This is the upper front of a machine's control tower, where the operator stands. Positions are from the tower's centre line and the floor.

The tower is 470 mm wide. Its side sheets start 40 mm behind the front face. The lower front ends at 895 mm and the tower's top is at 1,835 mm. These parts mount on it:

- panel PC, centre at 1,504 mm: frame 338 x 538, body behind it 300 x 500, M4 threads on 321 x 420
- six 22 mm buttons at 1,168 mm: at -145, -90, -35, 20, 75 and 140
- keyboard niche behind the sheet, 410 x 180 outside, in 2 mm sheet, centre at 1,027 mm
- two rubber buffers with M4 studs at 914 mm, at -185 and 185
- a 415 g pendant held by its magnet

Hands lean on it daily. The shop's brake bends up to 1.25 m. 120 a year.

A magnet holds the pendant, so the sheet must be steel: 2 mm DC01, laser-cut and folded. At 940 mm the bend lines fit the brake.

Both sides fold back 40 mm to meet the side sheets. The returns stiffen the front against leaning hands and put the welded seams round the corner, out of sight. The outer bend radius is 12 mm, kind to a hip or an elbow.

The screen's opening is 304 x 504 mm, 2 mm clear of the PC's body on every side and hidden by its frame, with four 4.5 mm holes for its screws. The niche opening is 406 x 176 mm, so the sheet laps the niche's 2 mm walls and hides their edges. It leaves 32 mm at each side, clear of the bends. Six 22.3 mm holes take the buttons, and two 5.4 mm holes take pressed-in M4 nuts for the buffers.

CAD program (FreeCAD, mm):

```python
"""Console front.

x = 0 is the tower's right side as the operator sees it, 235 mm right of the centre line; y = 0 is the front face, z = 0 the floor.
"""

import FreeCAD as App
import Part
from FreeCAD import Vector

SKIN = 2
LEFT = -470
TOWER_TOP = 1835
TOWER_SEAM = 895
TOWER_R = 12
TOWER_RETURN = 40
TOWER_X = LEFT / 2
SCREEN_Z = 1504
SCREEN_CUTOUT = (304, 504)
SCREEN_PITCH = (321, 420)
BUTTON_Z = 1168
BUTTON_X = (-380, -325, -270, -215, -160)
STOP_X = -95
BUTTON_HOLE = 22.3
NICHE, NICHE_Z = (410, 180, 50), 1027
TRAY_BUFFER_X = (-420, -50)
TRAY_BUFFER_Z = 914
THREAD = {3: (0.5, 3.4, 6.5, 5.5, 2.5), 4: (0.7, 4.5, 8, 7, 3), 5: (0.8, 5.5, 9.5, 8.5, 4), 6: (1, 6.6, 11, 10, 5), 8: (1.25, 9, 14, 13, 6), 12: (1.75, 13.5, 20, 18, 10), 20: (2.5, 22, 32, 30, 17)}
CLINCH = {3: (4.2, 6.3, 1.5), 4: (5.4, 7.9, 2), 5: (6.4, 8.7, 2), 6: (8.7, 11, 4)}  # self-clinching nuts: hole, diameter, height


def square_of(w, h, centre=(0, 0)):
    return [(centre[0] + i * w / 2, centre[1] + k * h / 2) for i in (-1, 1) for k in (-1, 1)]


def circles(points, d):
    """Cutters for round holes through the front skin, at (x, z) points."""
    return [Part.makeCylinder(d / 2, 3 * SKIN, Vector(x, -SKIN, z), Vector(0, 1, 0)) for x, z in points]


def window(w, h, r, centre):
    """Cutter for a round-cornered opening through the front skin."""
    box = Part.makeBox(w, 3 * SKIN, h, Vector(centre[0] - w / 2, -SKIN, centre[1] - h / 2))
    return box.makeFillet(r, [e for e in box.Edges if e.BoundBox.YLength > SKIN])


def tower_block(inset, r, z0, z1):
    """The tower's front as a full block, set in from its outside, with its two front uprights rounded."""
    box = Part.makeBox(-LEFT - 2 * inset, TOWER_RETURN - inset, z1 - z0, Vector(LEFT + inset, inset, z0))
    uprights = [e for e in box.Edges if e.BoundBox.ZLength > 1 and abs(e.CenterOfMass.y - inset) < 0.01]
    return box.makeFillet(r, uprights)


def tower_front(z0, z1):
    return tower_block(0, TOWER_R, z0, z1).cut(tower_block(SKIN, TOWER_R - SKIN, z0, z1))


front = tower_front(TOWER_SEAM, TOWER_TOP)
openings = [
    window(*SCREEN_CUTOUT, 3, (TOWER_X, SCREEN_Z)),
    window(NICHE[0] - 2 * SKIN, NICHE[1] - 2 * SKIN, 3, (TOWER_X, NICHE_Z)),
]
openings += circles(square_of(*SCREEN_PITCH, (TOWER_X, SCREEN_Z)), THREAD[4][1])
openings += circles([(x, BUTTON_Z) for x in (*BUTTON_X, STOP_X)], BUTTON_HOLE)
openings += circles([(x, TRAY_BUFFER_Z) for x in TRAY_BUFFER_X], CLINCH[4][0])
front = front.cut(openings)

result = front
Part.show(result)
```
